A hydraulic swivel on a grapple needs its top closed and its ball bearing kept in place; 120 are made a year. The fixed housing is 160 mm across, with four M12 screws on a 128 mm circle that pass right through it, and a recess 90 mm wide and 22 mm deep with the 10 mm high bearing at its bottom. The bearing's outer ring is 3 mm thick radially, and above it a circlip turns with the shaft, sweeping 83.2 mm in diameter, while the shaft ends 4 mm below the housing's top; there is no steady thrust, only knocks, splashes and the pull of hoses.

Nothing here is highly loaded, so S235 is enough, and the part is turned in one piece: a disc with a thin collar underneath.

The disc is 160 mm across, flush with the housing, and 8 mm thick. Four 13.5 mm holes let the housing's own long screws hold it, so it needs no fixings of its own.

The collar reaches down the recess to the bearing. Above the bearing there are 22 − 10 = 12 mm, and the collar is 11.8 mm long. The 0.2 mm left over lets the disc seat on the housing without squeezing the bearing.

Its outside is 89.8 mm, which slips into the 90 mm recess. Its bore is 85 mm. So it touches only the bearing's fixed outer ring, which is 84 mm inside, and clears the turning circlip by 0.9 mm all round. The shaft ends below the disc and needs no hole, so the top stays closed to splashes.

The model, in CadQuery:

```python
"""Swivel cover."""

import math
import cadquery as cq


def polar(length, angle, start=(0, 0)):
    return (start[0] + length * math.cos(math.radians(angle)), start[1] + length * math.sin(math.radians(angle)))


def bolt_circle(diameter, count, first=0):
    return [polar(diameter / 2, first + 360 * k / count) for k in range(count)]


M12 = 12
CLEARANCE = {8: 9, 10: 11, 12: 13.5, 16: 17.5, 20: 22}
SWIVEL_D = 160
SWIVEL_H = 140
SWIVEL_FLOOR = 118
SWIVEL_BOLTS = bolt_circle(128, 4)
SWIVEL_COVER_T = 8
BEARING_D = 90
BEARING_W = 10
COVER_SPIGOT_D, COVER_SPIGOT_BORE, COVER_SPIGOT_L = BEARING_D - 0.2, 85, SWIVEL_H - SWIVEL_FLOOR - BEARING_W - 0.2

cover = (
    cq.Workplane("XY")
    .circle(SWIVEL_D / 2)
    .pushPoints(SWIVEL_BOLTS)
    .circle(CLEARANCE[M12] / 2)
    .extrude(SWIVEL_COVER_T)
)
# keeps the bearing's outer ring down
spigot = (
    cq.Workplane("XY")
    .circle(COVER_SPIGOT_D / 2)
    .circle(COVER_SPIGOT_BORE / 2)
    .extrude(-COVER_SPIGOT_L)
)

result = cover.union(spigot)
```
